- Jaw number 3 of a three-jaw chuck for pipes and flanges from 20 to 190 mm across.
- Heights are from the table's face.
- Guide in the chuck's body: radial, 20 mm wide, with a side slot 28.4 mm wide from 27 to 33. It runs from 50 to 150 mm off the axis.
- Scroll below: top at 23, spiral groove 6 mm wide and 3.5 mm deep, pitch 12 mm, radii from 70 to 134 mm. With the gripping face 82 mm off the axis, the first groove lies 7.5 mm behind that face.
- Grip: 820 N, acting as high as 68.
- Hot, rough pipe must not slip or wear the face.
- 200 a year.

I mill the jaw from a C45 block and induction-harden its gripping step, where hot pipe rubs.

It is 80 mm long. At the smallest grip 40 mm of it are still in the guide, and at the largest 55. The tongue is 28 mm wide and 5.96 mm thick, so it has 0.04 mm of play in its slot and the jaw hardly tips.

The gripping block stands up to 68 but is only 33 mm long; behind it the jaw drops to 45. At that step 820 N x 23 mm bends it by about 5 MPa. V-grooves 1 mm deep, crossing at 3 mm pitch, give the face its bite.

Below are teeth 12 mm apart, the first 7.5 mm behind the face, where this jaw finds its groove. The groove's curve changes from turn to turn, so each tooth is a lens: its outer side curves at 70 mm, as tight as the innermost turn, and its inner side at 134 mm, as flat as the outermost. It therefore rides in any of them.

CAD program (CadQuery, mm):

```python
"""Third jaw. The gripping face is x = 0, and +X points away from the chuck's axis; heights count from the table's face."""

from math import pi
import cadquery as cq

play = 0.05
chuck_hub = 140
scroll_d, scroll_top, scroll_pitch, scroll_groove, scroll_depth = 268, 23, 12, 6, 3.5
scroll_first = 75
jaw_w, jaw_l, jaw_step, jaw_top, jaw_block, jaw_in = 20, 80, 45, 68, 33, 82
tongue_w, tongue_low, tongue_h, tongue_play, tooth_w = 28, 27, 6, 0.04, 14  # the tongues run between two lips of the body, clear of the scroll
serration, serration_depth, serration_rows = 3, 1, (9, 5)  # pitch and depth of the V-grooves across and along a jaw's face
lever_turn = -45


def block(length, width, low, high):
    """A block from the gripping face outwards, centred across the jaw."""
    return cq.Workplane("XY", origin=(0, 0, low)).box(length, width, high - low, centered=(False, True, False))


guide_low = scroll_top


def spiral_radius(angle):
    """Where the rib's first turn crosses the ray at that angle."""
    return scroll_first - scroll_pitch / 12 + scroll_pitch * (angle % 360) / 360


jaw_low, tooth_low = guide_low + 0.1, scroll_top - scroll_depth + 0.3


def jaw_teeth(number):
    """Lens-shaped teeth that ride in any turn of the groove; each jaw's stand a third of a pitch further out."""
    first = (spiral_radius(120 * (number - 1) - lever_turn) + scroll_pitch / 2 - jaw_in - 3) % scroll_pitch + 3
    thick, lean = scroll_groove / 2 - 0.2, scroll_pitch / 2 / pi
    hollow, bulge = scroll_d / 2, chuck_hub / 2
    height = jaw_low - tooth_low
    base = cq.Workplane("XY", origin=(0, 0, tooth_low))
    limits = block(jaw_l, 2 * tooth_w, tooth_low, jaw_low)
    teeth = []
    for x in [first + k * scroll_pitch for k in range(7) if first + k * scroll_pitch < jaw_l]:
        tooth = (
            base.center(x, 0).rect(scroll_pitch, tooth_w).extrude(height)
            .intersect(base.center(x + thick - bulge, lean).circle(bulge).extrude(height))
            .cut(base.center(x - thick - hollow, lean).circle(hollow).extrude(height))
            .intersect(limits)
        )
        teeth.append(tooth)
    return teeth


tongue_faces = tongue_low + tongue_play / 2, tongue_low + tongue_h - tongue_play / 2
grooves_z = [jaw_top - 2 - k * serration for k in range(serration_rows[0])]
grooves_y = [(k - serration_rows[1] // 2) * serration for k in range(serration_rows[1])]
number = 3

w = jaw_w / 2 - play
vee = lambda mid: [(serration_depth, mid), (-1, mid + serration_depth + 1), (-1, mid - serration_depth - 1)]

jaw = (
    block(jaw_l, tongue_w, *tongue_faces)
    .union(block(jaw_l, 2 * w, jaw_low, jaw_step))
    .union(block(jaw_block, 2 * w, jaw_low, jaw_top))
)
for tooth in jaw_teeth(number):
    jaw = jaw.union(tooth)
for z in grooves_z:
    jaw = jaw.cut(cq.Workplane("XZ").polyline(vee(z)).close().extrude(jaw_w, both=True))
for y in grooves_y:
    jaw = jaw.cut(cq.Workplane("XY").polyline(vee(y)).close().extrude(jaw_top, both=True))

result = jaw
```
